- Stiffens the corner where a mast's cross bar meets its end plate.
- Datum: the corner line between the bar's front face and the end plate's inner face. The two are at right angles.
- The end plate is 6 mm thick and 83 mm high. It is held by two M8 screws 20 mm ahead of the corner, 23 mm above and below the bar's middle. Each head sits in a 16 mm counterbore.
- A lift carriage passes 11 mm ahead of the corner and 3 mm off the end plate.
- When the mast is pulled sideways, each screw takes up to 118 N m / 46 mm = 2.6 kN, which bends the end plate.
- Two at each end of a bar, 4000 a year.

The end plate bends because its screws pull 20 mm away from the bar. Taking half of its height per screw, 2.57 kN x 20 mm over 249 mm³ is about 206 MPa, too near the 235 MPa yield. A rib that reaches 9 mm out along the plate cuts the free lever to 11 mm and the stress to about 113 MPa.

Nine millimetres is also close to the most that fits: it leaves 2 mm to the carriage and 3 mm to the counterbore. Along the bar the rib runs 36 mm and tapers to 3 mm.

It is 3 mm S235, laser-cut, since it is welded to steel on both legs. It is flat and the same from either face, so one blank serves every corner, level with the screws.

The part in CadQuery (millimetres):

```python
"""Bar rib. The origin is the corner between the bar's front and the far plate. The near ones lie the other way up."""

import cadquery as cq

BAR_RIB = (9, 36, 3)  # two in each corner between a cross bar and its plate, level with the screws: height, length, thickness

high, length, t = BAR_RIB
rib = (
    cq.Workplane("XY")
    .polyline([(0, 0), (-high, 0), (-t, -length), (0, -length)])
    .close()
    .extrude(t / 2, both=True)
    .edges(cq.selectors.NearestToPointSelector((-t, -length, 0)))
    .fillet(2)
)

result = rib
```
